- Fixed inner wall of a molecular drag stage. Gas arrives at its foot and must be dragged up its outside, then spill over the top and fall through its middle.
- It stands on an aluminium base. From the seat face, a boss 90.08 mm across rises 6 mm, the last millimetre chamfered.
- Round it turns a smooth rotor sleeve, 100 mm inside, at 54,000 rpm, clockwise from above. The sleeve starts 5 mm above the seat face; the rotor closes over it at 39 mm.
- Speed and heat widen the sleeve. A shock can shift it 0.15 mm sideways, and it drops 0.5 mm during a bearing change.
- Surroundings: vacuum, clean inert gas, up to 6 mbar at the pump's outlet, bakes with the chamber flange at 100 °C.
- Yearly need: 3,000.

Because the sleeve only moves outward with speed and heat, this wall can run closer than one outside it. At 99.4 mm across it leaves 0.3 mm at rest, twice the 0.15 mm shock.

Twelve left-hand grooves lift gas under a clockwise sleeve. They are 6 mm wide along the axis, 1.2 mm deep and of 120 mm lead, with 4 mm lands between. They run out at both ends, so the tool needs no stopping point. The wall is 4.7 mm thick, 3.5 mm under the grooves.

The height of 36 mm leaves 3 mm below the rotor for gas to cross into the 90 mm bore, and still 2.5 mm when the rotor drops.

It is turned from 6061-T6 and shrunk on, with no screws in the gas path. The fit is 0.08 mm; warming by 100 K opens the bore about 0.21 mm. Base and stator are both aluminium, so a bake doesn't loosen them. A small chamfer at the foot starts it on the boss.

CAD program (CadQuery, mm):

```python
"""Inner drag stator."""

import cadquery as cq

SLEEVE_R = 52
SLEEVE_T = 2
INNER_GAP = 0.3
DRAG_STARTS = 12
DRAG_LEAD = 120
DRAG_W = 6
INNER_DEPTH = 1.2
INNER_R, INNER_BORE_R, INNER_H = SLEEVE_R - SLEEVE_T - INNER_GAP, 45, 36


def turned(outside, inside):
    """Revolves the section between two profiles."""
    return cq.Workplane("XZ").polyline(outside + inside[::-1]).close().revolve(360, (0, 0, 0), (0, 1, 0))


def drag_groove(r0, r1, z0, z1, left):
    path = cq.Wire.makeHelix(DRAG_LEAD, z1 - z0 + DRAG_W + 2, r0, cq.Vector(0, 0, z0 - 1), lefthand=left)
    section = [(r0, z0 - 1 - DRAG_W), (r1, z0 - 1 - DRAG_W), (r1, z0 - 1), (r0, z0 - 1)]
    return cq.Workplane("XZ").polyline(section).close().sweep(path, isFrenet=True)


INNER_OUT = [(INNER_R, 0), (INNER_R, INNER_H)]
INNER_IN = [(INNER_BORE_R + 0.5, 0), (INNER_BORE_R, 1), (INNER_BORE_R, INNER_H)]

part = turned(INNER_OUT, INNER_IN)
groove = drag_groove(INNER_R - INNER_DEPTH, INNER_R + 1, 0, INNER_H, left=True)
for i in range(DRAG_STARTS):
    part = part.cut(groove.rotate((0, 0, 0), (0, 0, 1), (90 + 360 * i) / DRAG_STARTS))

result = part
```
